On a powered leg frame, a linear actuator bends the knee by pulling on the shank link. Needed is the piece that ties the actuator's pin to that link, four times a year. The link is a 30 mm square slotted aluminium profile with an 8 mm slot along the middle of its face; it takes M6 slot nuts and may be drilled. The pin's axis lies 253 mm from the knee and 28 mm behind the link's middle line. The pin has an M10 tail with a 20 mm washer and nut behind, and a foot of 24 mm hexagon that sits 10 mm above the link's face. The actuator pulls up to 875 N along the link, 47 mm above that foot.

The foot's height makes this a flat 10 mm plate lying on the link. The pull does two things: it twists the plate about its mid-thickness, 5 mm below the foot, by 875 × 0.052 = 45.5 Nm and turns it on the link by 875 × 0.028 = 24.5 Nm. Where the plate leaves the link it is 47 mm wide, and the twist gives about 33 MPa, little for 6061-T6.

The outline is a rounded triangle, 60 mm along the link and narrowing to a 14 mm radius round the pin. That radius just covers the hexagon's corners, which reach 13.9 mm. The washer behind clears the link by 3 mm.

Two 6.6 mm holes, 30 mm apart, take M6 screws into slot nuts. Their friction alone shouldn't have to stop the plate from creeping along the slot, so an 8 mm reamed hole between them takes a dowel into the link. The outline is laser-cut and the holes are machined.

The model, in CadQuery:

```python
"""Shank lug. It lies on the link's face, z = 0; x = 0 is 253 mm from the knee, y = 0 is the link's middle line, and -y is behind it."""

from math import acos, atan2, cos, hypot, pi, sin
import cadquery as cq

CLEAR = {3: 3.4, 4: 4.5, 5: 5.5, 6: 6.6, 8: 9, 10: 11, 12: 13}
THICK = 10
LINK = 30
LONG_DOWEL = (8, 30)
KNEE_ROD = (253, -28)
NUT_PITCH = 30


def belt(*wheels):
    """The outline of a belt laid anticlockwise round circles (x, y, r); a negative r is a hollow corner."""
    pairs = list(zip(wheels, wheels[1:] + wheels[:1]))
    normals = [atan2(b[1] - a[1], b[0] - a[0]) - acos((a[2] - b[2]) / hypot(b[0] - a[0], b[1] - a[1])) for a, b in pairs]
    on = lambda c, t: (c[0] + c[2] * cos(t), c[1] + c[2] * sin(t))
    outline = cq.Workplane("XY").moveTo(*on(wheels[0], normals[-1]))
    for k, (a, b) in enumerate(pairs):
        start, end = normals[k - 1], normals[k]
        sweep = (end - start) % (2 * pi) - (2 * pi if a[2] < 0 else 0)
        outline = outline.threePointArc(on(a, start + sweep / 2), on(a, end)).lineTo(*on(b, end))
    return outline.close()


def nut_pair(at):
    return [(at - NUT_PITCH / 2, 0), (at + NUT_PITCH / 2, 0)]


def plate(outline, thickness, holes=()):
    """A flat piece with holes (x, y, d)."""
    p = outline.extrude(thickness).faces(">Z").workplane(origin=(0, 0, 0))
    for x, y, d in holes:
        p = p.pushPoints([(x, y)]).hole(d)
    return p


(a, _), (b, _) = nut_pair(0)

result = plate(
    belt((a, 0, LINK / 2), (0, KNEE_ROD[1], 14), (b, 0, LINK / 2)),
    THICK,
    [(a, 0, CLEAR[6]), (b, 0, CLEAR[6]), (0, 0, LONG_DOWEL[0]), (0, KNEE_ROD[1], CLEAR[10])],
)
```
